Cover the front of a tracked robot between its cheek plates, which begin at x ±293.5 mm (y rearward from the deck's middle, z up from the ground), against brushwood, rain and hosing; 200 a year. M8 threads wait in a bumper bar with its face at y -625, at (x ±272, z 309) and (±214, 282), in two tabs with their faces at y -538, at (±272, 519), and in the roof, top at z 622, at x ±238, y -518. A lamp 298 mm wide and 45 mm high shines out at z 316, and camera cases reach forward to y -540 between x -151 and 135, z 460 and 585, behind a separate panel of 468 x 190 mm with four M5 screws at 448 x 168 mm, centred at z 520; the bar takes any collision. The space behind drains through its floor, and all that stands in it is sealed to IP67 or better.

The three mounting faces lie at different depths, but all run straight across, so a single 3 mm sheet of 5052 with three parallel bends reaches them all. It is 582 mm wide, which leaves 2.5 mm to each cheek. A hose drives some water through these gaps, but what stands behind is sealed, and the floor drains. From the roof flange it drops to z 420, slopes forward, and ends in an upright face against the bar, which backs it where it may be hit.

The cameras reach into the sheet's own plane, so it has an opening of 400 x 140 mm. The panel laps over its edges by 34 mm at the sides and 25 mm above and below. A 3 mm sheet is thin for an M5 thread, so 6.4 mm holes take pressed-in nuts.

The lamp shines through two openings that grow from 29 to 43 mm in height, with a 4 mm bar left between them. All M8 holes are 9 mm, to allow for the welded hull. The edges are broken by 0.3 mm before painting.

The part in build123d (millimetres):

```python
"""Nose."""

import math
from build123d import *

COVER_T, COVER_R = 3, 4  # sheet and inside bend radius
EDGE_BREAK = 0.3  # on the cut edges, but for round holes
HULL_TOP = 622
CHEEK_Y, CHEEK_Z = -475, 545  # outer end of the upper crease in a cheek plate, here called a wing
WING_Y, WING_TOP, WING_BOTTOM = -562, 483, 390  # outer end of its bumper facet
SWEEP, DROP = 66, 125  # the nose lies this much further forward and lower
NOSE_X = 292
NOSE_Y, NOSE_CREASE = CHEEK_Y - SWEEP, CHEEK_Z - DROP
BUMPER_Y, BUMPER_TOP, BUMPER_BOTTOM = WING_Y - SWEEP, WING_TOP - DROP, WING_BOTTOM - DROP
NOSE_UPPER_SCREW = (272, 519)  # x, z
NOSE_LOWER_SCREWS = ((272, 309), (214, 282))
NOSE_TOP_SCREW = (238, -518)  # x, y
NOSE_FLANGE_Y = -503
PANEL_Z = 520
PANEL_SCREW_PITCH = (448, 168)
LIGHT_Z, LIGHT_X, LIGHT_OUTER_H, LIGHT_INNER_H = 316, 148, 43, 29
TUB_T = 6
FRAME_TOP = HULL_TOP - 2 * COVER_T
ROOF_TOP = FRAME_TOP + TUB_T
DOWN = (Align.CENTER, Align.CENTER, Align.MAX)
SIDES = (-1, 1)
CLEAR = {3: 3.4, 4: 4.5, 5: 5.5, 6: 6.6, 8: 9, 10: 11, 12: 13.5, 16: 17.5}  # clearance holes


def facing(point, way, x=None):
    """A place whose z points along way."""
    return Plane(point, x_dir=x, z_dir=way).location


def crosswise(y, x=0, z=0):
    """A place for what is drawn in front view: its thickness runs forward from y."""
    return facing((x, y, z), (0, -1, 0), (1, 0, 0))


def grid(dx, dy, at=(0, 0)):
    return [(at[0] + i * dx / 2, at[1] + j * dy / 2) for i in SIDES for j in SIDES]


def bore(diameter, depth, places, sink=0):
    """Holes in the part at hand, from each place down its z; sink: the diameter of a 90 degree countersink."""
    with Locations(*places):
        Cylinder(diameter / 2, depth, align=DOWN, mode=Mode.SUBTRACT)
        if sink:
            Cone(diameter / 2, sink / 2, (sink - diameter) / 2, align=DOWN, mode=Mode.SUBTRACT)


def on(place, points, z=0):
    return [place * Pos(x, y, z) for x, y in points]


def folded(facets, outward, thickness=COVER_T, radius=COVER_R):
    """Bent sheet whose outside runs through a chain of facets; each shares one edge line with the one before. outward: the first one's outside."""
    loops = [[Vector(p) for p in facet] for facet in facets]
    normal = lambda loop: sum((a.cross(b) for a, b in zip(loop, loop[1:] + loop[:1])), Vector()).normalized()
    if normal(loops[0]).dot(Vector(outward)) < 0:
        loops[0].reverse()

    def shared(a, b):
        for i in range(len(a)):
            way = (a[i] - a[i - 1]).normalized()
            for j in range(len(b)):
                low, high = sorted((p - a[i - 1]).dot(way) for p in (b[j - 1], b[j]))
                if all((p - a[i]).cross(way).length < 0.01 for p in (b[j - 1], b[j])) and min(high, (a[i] - a[i - 1]).length) - max(low, 0) > 1:
                    return i, j, way

    folds = []
    for a, b in zip(loops, loops[1:]):
        i, j, way = shared(a, b)
        if (b[j] - b[j - 1]).dot(way) > 0:
            b.reverse()
        folds.append((a, b, *shared(a, b)))
    bends = []
    for a, b, i, j, way in folds:
        up, angle = normal(a), normal(a).get_angle(normal(b))
        convex = up.cross(normal(b)).dot(way) > 0
        setback = (radius + thickness * convex) * math.tan(math.radians(angle / 2))
        for loop, k, inward in ((a, i, up.cross(way)), (b, j, way.cross(normal(b)))):
            for corner, neighbour in ((k - 1, k - 2), (k, (k + 1) % len(loop))):
                slide = loop[neighbour] - loop[corner]
                loop[corner] += slide * (setback / slide.dot(inward))
        start, end = max(a[i - 1].dot(way), b[j].dot(way)), min(a[i].dot(way), b[j - 1].dot(way))
        for loop, k, limit in ((a, i - 1, start), (b, j, start), (a, i, end), (b, j - 1, end)):
            if abs(limit - loop[k].dot(way)) < 2 * (radius + thickness):
                loop[k] += way * (limit - loop[k].dot(way))
        p, q = (a[i] + way * (limit - a[i].dot(way)) for limit in (start, end))
        axis = Axis(p - up * (radius + thickness), way) if convex else Axis(p + up * radius, -way)
        bends.append(Solid.revolve(Face(Wire.make_polygon([p, q, q - up * thickness, p - up * thickness])), angle, axis))
    plates = [Solid.extrude(Face(Wire.make_polygon(loop)), -normal(loop) * thickness) for loop in loops]
    return plates[0].fuse(*bends, *plates[1:]).clean()


def break_edges(sheet, size, thickness=COVER_T, holes=()):
    """Both sides of the outline and openings of the sheet piece at hand; holes: the diameters of the round ones that no screw fills. Size 0 leaves it as the laser cuts it."""
    rims = [(face, face.edges()) for face in sheet.faces()]

    def square(edge):
        one, *other = [face.normal_at(edge @ 0.5) for face, rim in rims if any(edge.is_same(e) for e in rim)]
        return any(abs(one.dot(normal)) < 0.5 for normal in other)

    if size:
        edges = [edge for edge in sheet.edges() if (round(2 * edge.radius, 2) in holes if edge.is_closed else abs(edge.length - thickness) > 0.01)]
        chamfer([edge for edge in edges if square(edge)], size)


def strip(profile, x0, x1):
    """The facets of a strip from x0 to x1 along a (y, z) profile."""
    return [[(x0, *a), (x1, *a), (x1, *b), (x0, *b)] for a, b in zip(profile, profile[1:])]


NOSE_TOP = ROOF_TOP + COVER_T
NOSE_FACE, BUMPER_FACE = crosswise(NOSE_Y), crosswise(BUMPER_Y)
edge = EDGE_BREAK

profile = [(NOSE_FLANGE_Y, NOSE_TOP), (NOSE_Y, NOSE_TOP), (NOSE_Y, NOSE_CREASE), (BUMPER_Y, BUMPER_TOP), (BUMPER_Y, BUMPER_BOTTOM)]
with BuildPart() as nose:
    add(folded(strip(profile, -NOSE_X + 1, NOSE_X - 1), (0, 0, 1)))
    with BuildSketch(Plane(NOSE_FACE)):  # behind the camera panel
        with Locations((0, PANEL_Z)):
            RectangleRounded(400, 140, 10)
    with BuildSketch(Plane(BUMPER_FACE)):  # the lamp's two openings
        Polygon((2, LIGHT_Z - LIGHT_INNER_H / 2), (LIGHT_X, LIGHT_Z - LIGHT_OUTER_H / 2), (LIGHT_X, LIGHT_Z + LIGHT_OUTER_H / 2), (2, LIGHT_Z + LIGHT_INNER_H / 2), align=None)
        Polygon((-2, LIGHT_Z + LIGHT_INNER_H / 2), (-LIGHT_X, LIGHT_Z + LIGHT_OUTER_H / 2), (-LIGHT_X, LIGHT_Z - LIGHT_OUTER_H / 2), (-2, LIGHT_Z - LIGHT_INNER_H / 2), align=None)
    extrude(amount=-COVER_T, mode=Mode.SUBTRACT)
    bore(6.4, COVER_T, on(NOSE_FACE, grid(*PANEL_SCREW_PITCH, (0, PANEL_Z))))  # M5 clinch nuts
    bore(CLEAR[8], COVER_T, on(NOSE_FACE, [(s * NOSE_UPPER_SCREW[0], NOSE_UPPER_SCREW[1]) for s in SIDES]))
    bore(CLEAR[8], COVER_T, on(BUMPER_FACE, [(s * x, z) for s in SIDES for x, z in NOSE_LOWER_SCREWS]))
    bore(CLEAR[8], COVER_T, [Pos(s * NOSE_TOP_SCREW[0], NOSE_TOP_SCREW[1], NOSE_TOP) for s in SIDES])
    break_edges(nose, edge)

result = nose.part
```
